In a small evaporator coil, five connectors lead the refrigerant from one tube to the next. Please design the connector; we need 2,500 a year.

The coil's copper tubes are parallel, 30 mm between centres, and end in one plane. Each is 7.94 mm outside and 6.54 mm inside. Other pipework starts 34 mm beyond that plane, so stay within 30 mm.

The refrigerant is propane, with up to 2 MPa in the circuit at rest, and the joints must be permanently tight. In use the coil runs at -10 to -15 °C and is defrosted several times a day, in moist air that carries food acids.

Copper is the natural match: it brazes to the coil's tubes and grows with them as the coil freezes and thaws. I bend the connector from 6.35 x 0.7 mm tube, which slips inside the coil tubes with 0.19 mm of clearance on the diameter, a gap that braze metal can fill.

The bend's centre line has a radius of 15 mm, half the tube pitch and 2.4 times the diameter, so it bends without collapsing. Each leg is 14 mm long. Ten go into the coil tube as the brazed lap, and four keep the joint clear of the bend. The part then stands 22 mm out from the tube ends.

At 2 MPa the wall sees 2 x 5.65 / (2 x 0.7) = 8 MPa, little even for soft copper. After brazing it is coated with epoxy, together with the coil, against the acids.

CAD program (FreeCAD, mm):

```python
"""Return bend.

The legs end at x = 0, 10 mm inside the coil's tubes. The tubes end at x = -10, and the bend stands out from them toward -x.
"""

import FreeCAD as App
import Part
from FreeCAD import Vector

COIL_PITCH = 30
SOCKET = 10
RETURN = (6.35, 0.7)
RETURN_LEG = SOCKET + 4
leg = RETURN_LEG
size = RETURN

r = COIL_PITCH / 2


def u_rod(radius):
    """Solid rod along the two legs and the half turn between them."""
    upper = Part.makeCylinder(radius, leg, Vector(-leg, r, 0), Vector(1, 0, 0))
    lower = Part.makeCylinder(radius, leg, Vector(-leg, -r, 0), Vector(1, 0, 0))
    bend = Part.makeTorus(r, radius, Vector(0, 0, 0), Vector(0, 0, 1), 0, 360, 180)
    bend.Placement = App.Placement(
        Vector(-leg, 0, 0), App.Rotation(Vector(0, 0, 1), 90)
    )
    return bend.multiFuse([upper, lower])


outer = u_rod(size[0] / 2)
bore = u_rod(size[0] / 2 - size[1])
result = outer.cut(bore).removeSplitter()

Part.show(result)
```
